This link carries a palletizing robot's wrist. Its weight loads the shoulder drive, so it must be light. Origin: elbow axis, middle plane; x forward, y up, z toward the near side (the robot's right).

- Elbow: fork 196 mm wide; two bearings 33013 (65 x 100 x 27), backs at ±83; seals 80 x 100 x 10.
- Wrist, x = 1,335: fork 196 wide; two bearings 32010 X (50 x 80 x 20), backs at ±85; seals 60 x 80 x 8.
- Tail, x = −630: rod eye 94 wide; 60 mm pin seats, outer faces at ±100; six M8 on a 92 circle, far side.
- Loads: 5.8 kN down at the wrist, and up to 10 kN there toward the elbow, from the rod that keeps the wrist level; 52 kN at the tail, 14° off x.
- It folds to 25° from the lower arm, whose front stands 175 to 203 mm off its pivot line from 235 mm below the elbow.
- It opens to 165.8°, where its tail must clear the lower arm's back: 84 mm off that line at 267 mm below the elbow, 65 mm at 640 mm, and 90 mm over the buffer that stops the tail, on the far half at 611 mm.
- Far side: cable glands (46 mm necks, two M5 68 apart) at (365, 177) and (1,090, 11), tilted 13° down; cable stand (two M5 52 apart) at (245, 200).
- 150 yearly.

Low weight and cables inside call for a hollow aluminium link. A356 in a cored sand casting gives a closed box with 15 mm walls, at a pattern cost that 150 a year can bear.

A straight beam along the pivots would strike the lower arm when folded to 25°. The body therefore arches over the elbow, with its underside up to about 100 mm above the pivot line near x = 300, and comes down toward the wrist.

Three openings in the top, 105 to 80 mm, hold the core and give access to the cables. At the first, bending is 5.8 kN × 0.9 m = 5.2 kN m, and the push along the pivot line, 0.15 m below the middle of the section, adds 10 kN × 0.15 m = 1.5 kN m. The 6.7 kN m make about 30 MPa in the weakened box.

Elbow and wrist bosses are 190 wide, 3 mm clear of each fork side. Bearing seats are bored from both faces. The tail is a fork with 50 mm ears and a 100 mm gap. Flat pads on the far wall take the cable fittings.

The part in FreeCAD (millimetres):

```python
"""Forearm."""

import math
import FreeCAD as App
import Part
from FreeCAD import Vector


class Arc(tuple):
    """In an outline: an arc (x, y, r) about this centre; a plain (x, y, r) is a corner rounded to r."""


FOREARM_LENGTH = 1335
CRANK_LENGTH = 630
DRAFT = 1.5
PRINT = 35  # how far a core stands out of its casting
CORE_STOCK = FACE_STOCK = 3
CUP_GRIP = 0.04  # a bearing's seat is this much under its outer ring
TOOLING_HOLE, TOOLING_SEAT = 6.6, (16, 6)  # holds a casting on the machine's table; the screw's head sinks under a machined face
PITCH = {3: 0.5, 4: 0.7, 5: 0.8, 6: 1, 8: 1.25, 10: 1.5, 12: 1.75, 16: 2, 20: 2.5}
TAP_DRILL = {3: 2.5, 4: 3.3, 5: 4.2, 6: 5, 8: 6.8, 10: 8.5, 12: 10.2, 16: 14, 20: 17.5}
JIG_POINT = 118
PLUG = 10
# tapered rollers; land and seal: the lip seal's bore and width
SMALL = dict(outer=80, width=20, shoulder=70, land=60, seal=8)  # 32010 X, seal 60 x 80 x 8
LARGE = dict(outer=100, width=27, shoulder=88, land=80, seal=10)  # 33013, seal 80 x 100 x 10
SEAL_GAP = 2
FORK_FLANGE = dict(circle=92, count=6, screw=8, length=25)
EYE, ELBOW_BOSS = 124, 162
EAR, FORK_GAP = 50, 3
FOREARM_WALL, FOREARM_EDGE, FOREARM_FACE = 15, 20, 95
FOREARM_SIDE = [Arc((-CRANK_LENGTH, 0, 64)), (-230, 35, 200), Arc((0, 0, 90)), (205, 128, 230), (1060, -56, 500), Arc((FOREARM_LENGTH, 0, 73)),
                (1165, 58, 400), (270, 284, 400), (-225, 286, 520)]
FOREARM_PLAN = [(-800, -91, 0), (300, -91, 900), (1090, -80, 150), (1250, -91, 150), (1500, -91, 0),
                (1500, 91, 0), (1250, 91, 150), (1090, 80, 150), (300, 91, 900), (-800, 91, 0)]
FOREARM_HOLES = [(440, 238, 105), (765, 158, 95), (1035, 90, 80)]
TAIL_SLOT = -410
FOREARM_TOOLING, NOSE_TOOLING = [(-470, 70), (-125, 60)], [(FOREARM_LENGTH - 67, 0)]
DRIVE_EYE = 94
WRIST_HUB = 150
FITTING_PITCH = 52
GLAND = (84, 58)
GLAND_PITCH = 68
GLAND_HOLE = 50
PAD_EDGE = 2  # the cast round on the rims of the harness's pads
FOREARM_ENTRY = (365, 177, -95, -13)
FOREARM_EXIT = (1090, 11, -85, -13)
FOREARM_STAND = (245, 200, -100, 0)
STAND_LENGTH = 40
XY = App.Placement()
XZ = App.Placement(Vector(0, 0, 0), App.Rotation(Vector(1, 0, 0), 90))


def polar(length, angle, start=(0, 0)):
    return (start[0] + length * math.cos(math.radians(angle)), start[1] + length * math.sin(math.radians(angle)))


def spots(circle, count, first=0):
    return [polar(circle / 2, first + 360 * k / count) for k in range(count)]


def box(x0, y0, x1, y1, r=0):
    return [(x0, y0, r), (x1, y0, r), (x1, y1, r), (x0, y1, r)]


def face_at(at, level, way=1):
    """A face square to a link's pivots; its z points out of the metal."""
    return App.Placement(Vector(at[0], at[1], level), App.Rotation(Vector(1, 0, 0), 0 if way > 0 else 180))


def spun(frame, angle):
    return frame * App.Placement(Vector(0, 0, 0), App.Rotation(Vector(0, 0, 1), angle))


def leaning(at, angle):
    """In a side view: a face through this point that looks toward this angle, its x along the pivots."""
    c, s = polar(1, angle)
    return App.Placement(Vector(at[0], at[1], 0), App.Rotation(Vector(0, 0, 1), Vector(s, -c, 0), Vector(c, s, 0), "ZXY"))


def outline(nodes, inset=0, level=0):
    """A wire of arcs and their tangents, anticlockwise."""
    radii = [n[2] if isinstance(n, Arc) else 0 for n in nodes]
    ways = [math.atan2(b[1] - a[1], b[0] - a[0]) - math.asin((rb - ra) / math.dist(a[:2], b[:2]))
            for a, b, ra, rb in zip(nodes, nodes[1:] + nodes[:1], radii, radii[1:] + radii[:1])]
    left = lambda way: Vector(-math.sin(way), math.cos(way), 0)
    bends = []
    for node, come, go in zip(nodes, ways[-1:] + ways, ways):
        centre, r = Vector(node[0], node[1], level), node[2]
        if isinstance(node, Arc):
            turn = (go - come) % math.tau
        else:
            turn = (go - come + math.pi) % math.tau - math.pi
            r = math.copysign(r, turn)
            r = r if r * (r - inset) > 0 else inset
            centre = centre + (left(come) + left(go)) * (r / (1 + math.cos(turn)))
        bends.append([centre - left(come + turn * f) * (r - inset) for f in (0, 0.5, 1)])
    edges = []
    for bend, following in zip(bends, bends[1:] + bends[:1]):
        if (bend[0] - bend[2]).Length > 1e-6:
            edges.append(Part.Arc(*bend).toShape())
        edges.append(Part.LineSegment(bend[2], following[0]).toShape())
    return Part.Wire(edges)


def turned(profile, on=XY):
    """A solid of revolution about z from (r, z) corners."""
    points = [Vector(r, 0, z) for r, z in profile]
    face = Part.Face(Part.makePolygon(points + points[:1]))
    return face.revolve(Vector(0, 0, 0), Vector(0, 0, 1), 360).transformed(on.toMatrix())


def rod(d, low, high, on=XY):
    return turned([(0, low), (d / 2, low), (d / 2, high), (0, high)], on)


def prism(nodes, low, high, on=XY, inset=0):
    face = Part.Face(outline(nodes, inset, low))
    return face.extrude(Vector(0, 0, high - low)).transformed(on.toMatrix())


def slab(nodes, parting, level, edge=0, inset=0, draft=DRAFT):
    """A cast slab: widest at the parting, drafted from there, its edges rounded."""
    lean = abs(level - parting) * math.tan(math.radians(draft))
    solid = Part.makeLoft([outline(nodes, inset, parting), outline(nodes, inset + lean, level)], True, True)
    if edge:
        solid = solid.makeFillet(edge, [e for e in solid.Edges if abs(e.CenterOfMass.z - level) < 1e-3])
    return solid


def drafted(d, level):
    """What is left of a boss's diameter at this level."""
    return d - 2 * abs(level) * math.tan(math.radians(DRAFT))


def boss(at, d, low, high):
    """A round cast boss, drafted from the parting."""
    wall = [(drafted(d, z) / 2, z) for z in (low, 0, high)]
    return turned([(0, low), *wall, (0, high)], face_at(at, 0))


def bore_core(at, d, low, high):
    """The core of a bore, with a tapered print at each end."""
    r = d / 2
    return turned([(0, low - PRINT), (r - 3, low - PRINT), (r, low - 5), (r, high + 5), (r - 3, high + PRINT), (0, high + PRINT)], face_at(at, 0))


def beam(side, plan, edge, inset=0):
    """A link's body: its side view, drafted from the middle, cut to its plan view, with the long edges rounded."""
    body = slab(side, 0, 200, inset=inset).fuse(slab(side, 0, -200, inset=inset))
    body = body.common(prism(plan, -500, 500, XZ, inset)).Solids[0]
    flanks = []
    for f in body.Faces:
        u0, u1, v0, v1 = f.ParameterRange
        if abs(f.normalAt((u0 + u1) / 2, (v0 + v1) / 2).z) > 0.3:
            flanks += f.Edges
    return body.makeFillet(edge, [e for e in flanks if sum(e.isSame(other) for other in flanks) == 1])


def bore(face, d, depth, lead=1):
    r = d / 2
    return turned([(0, -depth), (r, -depth), (r, -lead), (r + lead, 0), (r + lead, 1), (0, 1)], face)


def holes(face, places, d, depth, tapped=False, reach=0, point=140):
    """What drilling and tapping take away; reach: a tapped hole is drilled on so far."""
    r = d / 2
    core = TAP_DRILL[d] / 2 if tapped else r
    floor = -(reach or depth + (3 * PITCH[d] if tapped else 0))
    thread = [(core, -depth), (r, -depth)] if core < r else []
    hole = turned([(0, floor - core / math.tan(math.radians(point / 2))), (core, floor), *thread, (r, 1), (0, 1)])
    return [hole.transformed((face * face_at(place, 0)).toMatrix()) for place in places]


def tooling_holes(face, places, depth):
    return holes(face, places, TOOLING_HOLE, depth)


def tooling_pair(near, far, places, depth):
    """Tooling holes in line through both walls of a casting."""
    return [*tooling_holes(face_at(ORIGIN, near), places, depth),
            *tooling_holes(face_at(ORIGIN, far, -1), [(x, -y) for x, y in places], depth)]


def sunk_holes(face, places, depth, stock=FACE_STOCK, seat=TOOLING_SEAT):
    """Tooling holes in a machined face, with seats that sink the screws' heads under it."""
    raw = face * face_at(ORIGIN, stock)
    return [*holes(raw, places, seat[0], seat[1] + stock, point=JIG_POINT), *tooling_holes(raw, places, depth + stock)]


def sunk_pair(near, far, places, depth):
    return [*sunk_holes(face_at(ORIGIN, near), places, depth), *sunk_holes(face_at(ORIGIN, far, -1), [(x, -y) for x, y in places], depth)]


def ear_faces(at, level):
    return [face_at(at, way * level, way) for way in (1, -1)]


def radial(at, r, angle, level=0):
    """A face on the rim of a boss, looking outward; its x lies along the pivots."""
    return face_at(ORIGIN, level) * leaning(polar(r, angle, at), angle)


def grease_port(face, reach=0):
    """Takes a nipple or a plug."""
    return holes(face, [ORIGIN], PLUG, 9, True, reach=reach, point=JIG_POINT)


def seat_depth(bearing):
    return bearing["seal"] + SEAL_GAP + bearing["width"]


def bearing_seats(at, half, bearing):
    return [bore(face, bearing["outer"] - CUP_GRIP, seat_depth(bearing)) for face in ear_faces(at, half)]


def flange_spots(flange):
    return spots(flange["circle"], flange["count"], 180 / flange["count"])


def pin_seat(face, bearing, flange, depth):
    """The bore and the tapped holes that take a flanged pin."""
    return [bore(face, bearing["land"], depth + 1),
            *holes(face, flange_spots(flange), flange["screw"], flange["length"] - 2, True)]


def through_seat(at):
    """A drive pin's flange is screwed to the far ear; its sleeve floats in the near one."""
    near, far = ear_faces(at, DRIVE_EAR_FACE)
    return [bore(near, SMALL["land"], EAR + 1), *pin_seat(far, SMALL, FORK_FLANGE, EAR)]


def far_pad(u, v, level, heading):
    """A face on a link's far wall; its x lies along the harness."""
    return spun(face_at((u, v), level, -1), -heading)


def cast_pad(face, length, width):
    pad = slab(box(-length / 2 - 4, -width / 2 - 4, length / 2 + 4, width / 2 + 4, 8), -18, 0, PAD_EDGE, draft=5)
    return pad.transformed(face.toMatrix())


def gland_core(face):
    r = GLAND_HOLE / 2
    return turned([(0, -40), (r, -40), (r, 2), (r - 3, PRINT), (0, PRINT)], face)


ORIGIN = (0, 0)
FOREARM_END = (FOREARM_LENGTH, 0)
TAIL = (-CRANK_LENGTH, 0)
DRIVE_GAP = DRIVE_EYE / 2 + FORK_GAP
DRIVE_EAR_FACE = DRIVE_GAP + EAR
FITTING_SPOTS = spots(FITTING_PITCH, 2, 90)
FOREARM_STAND_FACE = far_pad(*FOREARM_STAND)
ENTRY_FACE, EXIT_FACE, GLAND_SPOTS = spun(far_pad(*FOREARM_ENTRY), 180), far_pad(*FOREARM_EXIT), spots(GLAND_PITCH, 2)


def forearm_skin():
    body = beam(FOREARM_SIDE, FOREARM_PLAN, FOREARM_EDGE)
    for piece in (boss(ORIGIN, ELBOW_BOSS, -FOREARM_FACE, FOREARM_FACE),
                  boss(FOREARM_END, WRIST_HUB - 8, -FOREARM_FACE, FOREARM_FACE),
                  boss(TAIL, EYE + 1, -DRIVE_EAR_FACE, DRIVE_EAR_FACE),
                  cast_pad(ENTRY_FACE, *GLAND),
                  cast_pad(EXIT_FACE, *GLAND),
                  cast_pad(FOREARM_STAND_FACE, STAND_LENGTH, FITTING_PITCH + 12)):
        body = body.fuse(piece)
    return body.removeSplitter()


def forearm_cores():
    room = beam(FOREARM_SIDE, FOREARM_PLAN, FOREARM_EDGE - 12, FOREARM_WALL)
    room = room.common(prism(box(TAIL_SLOT + FOREARM_WALL, -200, FOREARM_LENGTH - 60, 400), -200, 200))
    room = room.cut(rod(156, -100, 100))  # the elbow's barrel
    for u, v, d in FOREARM_HOLES:
        room = room.fuse(rod(d, -45, PRINT, leaning((u, v), 76)))
    for face in (ENTRY_FACE, EXIT_FACE):
        room = room.fuse(gland_core(face))
    room = room.fuse(prism(box(-CRANK_LENGTH - 110, -DRIVE_GAP, TAIL_SLOT, DRIVE_GAP, 20), -240, 110, XZ))  # the tail's fork
    room = room.fuse(rod(70, -30, 10, leaning((TAIL_SLOT, 85), 180)))
    return [room.removeSplitter(), bore_core(ORIGIN, LARGE["shoulder"], -FOREARM_FACE, FOREARM_FACE),
            bore_core(FOREARM_END, SMALL["shoulder"], -FOREARM_FACE, FOREARM_FACE),
            bore_core(TAIL, SMALL["land"] - 2 * CORE_STOCK, -DRIVE_EAR_FACE, DRIVE_EAR_FACE)]


ELBOW_NIPPLE, WRIST_NIPPLE = radial(ORIGIN, FOREARM_SIDE[2][2] - 1, -100, -40), radial(FOREARM_END, FOREARM_SIDE[5][2], 30)
FOREARM_CUTS = [
    *tooling_pair(FOREARM_FACE, -FOREARM_FACE, FOREARM_TOOLING, 48),
    *sunk_pair(FOREARM_FACE, -FOREARM_FACE, NOSE_TOOLING, 45),
    *grease_port(ELBOW_NIPPLE, FOREARM_SIDE[2][2] - LARGE["shoulder"] / 2 + 2),
    *grease_port(WRIST_NIPPLE, FOREARM_SIDE[5][2] - SMALL["shoulder"] / 2 + 2),
    *holes(FOREARM_STAND_FACE, FITTING_SPOTS, 5, 13, True),  # clip screws
    *holes(ENTRY_FACE, GLAND_SPOTS, 5, 13, True, reach=22),  # gland screws
    *holes(EXIT_FACE, GLAND_SPOTS, 5, 13, True, reach=22),
    *bearing_seats(ORIGIN, FOREARM_FACE, LARGE),
    *bearing_seats(FOREARM_END, FOREARM_FACE, SMALL),
    *through_seat(TAIL),
]

part = forearm_skin()
for tool in forearm_cores() + FOREARM_CUTS:
    part = part.cut(tool)

result = part.removeSplitter()
Part.show(result)
```
